We need a short brace between a hand truck's toe plate and its axle, one on each side, 8,000 a year.

The toe plate ends in a vertical rear face, which is flat from 14.5 mm above the floor upward and curves forward below that. The axle is a 20 mm bar, 160 behind this face and 130 high. The brace is welded to both, 137 from the truck's middle plane. A stay, a 19 mm tube, is welded to the axle at the same place and leans 13 degrees forward as it rises.

A swinging lever passes on its inner side, up to 122 from the middle plane. The lever's pivot pin, 12 thick, 17.5 behind the rear face and 20 high, ends at 124. A stop on the rear face, 8 deep, reaches out to 132, with its underside 39 high.

Expect about 600 N along the brace, either way, and 65 N m of bending at its ends, since the joints are stiff. Rain must be able to run out.

A straight tube is the cheapest brace here. I take S355, 22 × 2, with a section of 577 mm³: 65 N m gives 113 MPa, and the 600 N add only 5. Its inner side is at 126, clear of the lever and of its pin.

I set its foot at 20 high, so it rises 110 in 160, or 34.5 degrees, and just passes under the stop. The foot is mitred on the saw to that angle, to lie flat on the plate's face. Its lowest part hangs over the curve of the plate, and the slit there is left unwelded as a drain. Only the lowest part of the slit may stay open, though. If the weld ended with the flat, 14.5 above the floor, and had a throat as thick as the wall, its section would be about 290 mm³, so 65 N m would give about 225 MPa at the foot, and 240 with the 600 N. That is twice the stress in the tube, and too much: a fillet weld on S355 may take about 250 with the loads raised by half, and they would make 360. So the weld must run on down both sides to 9 above the floor, where the gap is about 1 mm and can still be bridged. Its section is then about 530 mm³ and its stress about 130 MPa, or 195 with the loads raised. The slit left below is 12 wide and still drains the tube.

The other end is notched for the axle. It stops 6.7 before the axle's centre, where it just clears the stay. The 18 mm bore is smaller than the axle, so the bar covers it and the weld can close the joint. The part is powder coated with the frame.

The part in CadQuery (millimetres):

```python
"""Strut. Along x from the middle of its foot: mitred for the flange (the toe plate's rear face), notched for the axle.

In place, x rises backward by STRUT_RISE and z lies across the truck.
BACK_Y and AXLE_Y count from a line 20 in front of the rear face, AXLE_Z and STRUT_Z from the floor.
"""

from math import asin, degrees, hypot
import cadquery as cq

POST_D = 30
STRUT_D = 22
STRUT_WALL = 2
PLATE_T = 5
HEEL_Y = POST_D / 2
BACK_Y = HEEL_Y + PLATE_T
TYRE_D = 260
AXLE_D, AXLE_Y, AXLE_Z = 20, 180, TYRE_D / 2
STRUT_Z = 20  # its foot on the flange; a slit at the heel's bend stays open as vent and drain
STRUT_SHORT = 6.7  # from the axle's centre, to clear the stay
STRUT_L = hypot(AXLE_Z - STRUT_Z, AXLE_Y - BACK_Y)
STRUT_RISE = degrees(asin((AXLE_Z - STRUT_Z) / STRUT_L))


def ring(bore, d, t):
    return cq.Workplane("YZ").circle(d / 2).circle(bore / 2).extrude(t)


mitre = (
    cq.Workplane("XY")
    .box(2 * STRUT_D, 4 * STRUT_D, 2 * STRUT_D)
    .translate((-STRUT_D, 0, 0))
    .rotate((0, 0, 0), (0, 0, 1), -STRUT_RISE)
)
axle = (
    cq.Workplane("XY")
    .center(STRUT_L, 0)
    .circle(AXLE_D / 2)
    .extrude(STRUT_D, both=True)
)

strut = (
    ring(STRUT_D - 2 * STRUT_WALL, STRUT_D, STRUT_D + STRUT_L - STRUT_SHORT)
    .translate((-STRUT_D, 0, 0))
    .cut(mitre)
    .cut(axle)
)

result = strut
```
